Behind each of two sapphire windows in a vacuum block, something must hold the window on its O-ring and carry a probe. Datum is the block's outer face. The window, 25.4 mm across, has its back 10 mm below the datum in a 25.6 mm seat; above the seat the block has an M30 x 1 thread, 8 mm deep. An earthed plate 12.7 mm thick lies on the block, with a 31 mm hole round the axis.

The probe is an M8 body with a 14 mm collar. Its tip reaches 21.7 mm below the collar and must stop just short of the window. One probe is a light sensor; the other is an electrode pulsed to 4 kV. The block may reach about 140 C. The yearly need is 800.

The same piece holds sensor and electrode, so it must insulate 4 kV beside a hot block. PEEK does both, and turns well from bar.

It is a plug with an M30 x 1 thread and a flat 25.4 mm nose that presses on the window's back. From nose to outer face it measures 22 mm, so the probe's tip ends 0.3 mm from the window. The M8 thread runs right through, which gives the plastic more than two diameters of engagement.

The outer face stands 12 mm above the block, just inside the earthed plate. From the 14 mm collar to the plate's hole is 8.5 mm, or about 0.5 kV/mm in air. Two 3 mm blind holes take a pin spanner.

The model, in CadQuery:

```python
"""Window clamp. Screwed in by hand with a pin spanner, until the window lies on its seat"""

import cadquery as cq

RING_M = 30
RING_SKIRT = 28.6
WINDOW_D = 25.4
WINDOW_T = 2
WINDOW_DEPTH = 12
CLAMP_T = 12
CLAMP_NOSE = 3
PROBE_M = 8
CLAMP_PINS, CLAMP_PIN_D, CLAMP_PIN_DEPTH = [(-11, 0), (11, 0)], 3, 5
SPIGOT_L = WINDOW_DEPTH - WINDOW_T


def turned(*profile):
    """Revolves an outline of (radius, z) about z."""
    return cq.Workplane("XZ").polyline(profile).close().revolve(360, (0, 0), (0, 1))


def drilled(d, depth):
    return turned((0, 0), (d / 2, 0), (d / 2, -depth), (0, -depth - 0.3 * d))


nose, skirt, m = WINDOW_D / 2, RING_SKIRT / 2, RING_M / 2
part = (
    turned((0, -SPIGOT_L), (nose, -SPIGOT_L), (nose, CLAMP_NOSE - SPIGOT_L), (skirt, CLAMP_NOSE - SPIGOT_L),
           (m, CLAMP_NOSE - SPIGOT_L + m - skirt), (m, CLAMP_T), (0, CLAMP_T))
    .faces(">Z").workplane(origin=(0, 0, CLAMP_T))
    .hole(PROBE_M)
)
for x, y in CLAMP_PINS:
    part = part.cut(drilled(CLAMP_PIN_D, CLAMP_PIN_DEPTH).translate((x, y, CLAMP_T)))

result = part
```
